Between a robot's elbow housing and its forearm sits the turning output of the roll reducer. This part connects that output to the forearm. Datum: roll axis, and the housing's front face at s = 0, Ø130 mm; s runs forward.

- Reducer output: Ø76 mm, face at s 3, twelve M4 threads on Ø57.
- Forearm: face at s 17, bore Ø80 and 4 mm deep, eight 5.5 mm holes on Ø112, the first at 22.5°.
- Cable tube: Ø27 through the middle; its Ø45 flange bears at s 20 with three M3 screws on Ø37.
- Zero mark plate on the right side, centre s 9, two M3 screws 18 mm apart across the axis.
- It turns ±180° without touching the housing.
- Peak torque 90 N m; about 1.3 kN m of bending in an elbow crash.
- Splashes and dust; 300 a year.

All the interfaces are round and share one axis, so this is a turned disc of 6061-T6, drilled and tapped afterwards. It is 130 mm across to continue the housing's outline, and starts 1 mm in front of it.

A recess 2 mm deep centres it on the reducer's output. In front, a spigot 3 mm high centres the forearm. The body is 16 mm thick, which gives the M5 threads ample length in aluminium.

In a crash, tipping over the far rim, the worst M5 screw sees about 3.3 kN and the worst M4 about 3.9 kN. The M4 screws should therefore be class 12.9. Their heads sink 7 mm into the front, clear of the forearm, and 10 mm of metal remains under them. A flat milled on the rim takes the zero plate.

The part in FreeCAD (millimetres):

```python
"""Roll flange. Z runs forward along the roll axis from the flange's rear face, which lies at s 1; -X is the right side."""

import math
import FreeCAD as App
import Part
from FreeCAD import Vector

LEAD_IN = 0.5
PLAY = 0.04
PITCH = {3: 0.5, 4: 0.7, 5: 0.8, 6: 1, 8: 1.25, 10: 1.5, 12: 1.75, 16: 2}
CLEAR = {3: 3.4, 4: 4.5, 5: 5.5, 6: 6.6, 8: 9, 10: 11}
COLLAR_R = 65
ROLL_FLANGE_T = 16
FOREARM_PILOT = 80
ZERO_HOLES = 18
ROLL_OUTPUT = 76
ROLL_OUTPUT_BOLTS = 57
ROLL_RECESS = 2
ROLL_TUBE = 27


def polar(radius, angle):
    return radius * math.cos(math.radians(angle)), radius * math.sin(math.radians(angle))


def ring_of(circle, count, level, start=0):
    """Points on a bolt circle of that diameter."""
    return [Vector(*polar(circle / 2, start + 360 * k / count), level) for k in range(count)]


def turned(corners):
    """A body of revolution about Z, from corners (radius, height)."""
    points = [Vector(r, 0, z) for r, z in corners]
    profile = Part.Face(Part.makePolygon(points + points[:1]))
    return profile.revolve(Vector(0, 0, 0), Vector(0, 0, 1), 360)


def drilled(points, d, depth, way=Vector(0, 0, 1)):
    """Cutters for holes in the face that looks along way; they start 1 mm above it."""
    return [Part.makeCylinder(d / 2, depth + 1, point + way, way * -1) for point in points]


ROLL_PILOT_H = 3
ROLL_FLANGE_FRONT = ROLL_FLANGE_T + ROLL_PILOT_H
ROLL_FLANGE_HOLES = ring_of(ROLL_OUTPUT_BOLTS, 12, ROLL_FLANGE_FRONT)
ROLL_FLANGE_THREADS = ring_of(112, 8, ROLL_FLANGE_T, 22.5)
ROLL_TUBE_HOLES = ring_of(37, 3, ROLL_FLANGE_FRONT)
ROLL_ZERO_FLAT = 2.5 - COLLAR_R
ROLL_ZERO = [Vector(ROLL_ZERO_FLAT, y, ROLL_FLANGE_T / 2) for y in (-ZERO_HOLES / 2, ZERO_HOLES / 2)]

edge = 0.3
pilot_r = (FOREARM_PILOT - PLAY) / 2
flange = turned([
    (ROLL_TUBE / 2, ROLL_RECESS),
    (ROLL_OUTPUT / 2, ROLL_RECESS),
    (ROLL_OUTPUT / 2, LEAD_IN),
    (ROLL_OUTPUT / 2 + LEAD_IN, 0),
    (COLLAR_R - edge, 0),
    (COLLAR_R, edge),
    (COLLAR_R, ROLL_FLANGE_T),
    (pilot_r, ROLL_FLANGE_T),
    (pilot_r, ROLL_FLANGE_FRONT - edge),
    (pilot_r - edge, ROLL_FLANGE_FRONT),
    (ROLL_TUBE / 2, ROLL_FLANGE_FRONT),
])

# the milled face for the zero plate
flange = flange.cut(Part.makeBox(6, 50, ROLL_FLANGE_T + 14, Vector(ROLL_ZERO_FLAT - 6, -25, -7)))

# counterbored screw holes
flange = flange.cut(drilled(ROLL_FLANGE_HOLES, 8, 7))
flange = flange.cut(drilled(ROLL_FLANGE_HOLES, CLEAR[4], ROLL_FLANGE_FRONT - 1))

# through threads for the forearm
flange = flange.cut(drilled(ROLL_FLANGE_THREADS, 5, ROLL_FLANGE_T + 1))

# blind M3 threads: full thread, then the core drill's run-out
for points, depth, way in ((ROLL_TUBE_HOLES, 7, Vector(0, 0, 1)), (ROLL_ZERO, 6, Vector(-1, 0, 0))):
    flange = flange.cut(drilled(points, 3, depth, way))
    flange = flange.cut(drilled(points, 3 - PITCH[3], depth + 2.5 * PITCH[3], way))

result = flange
Part.show(result)
```
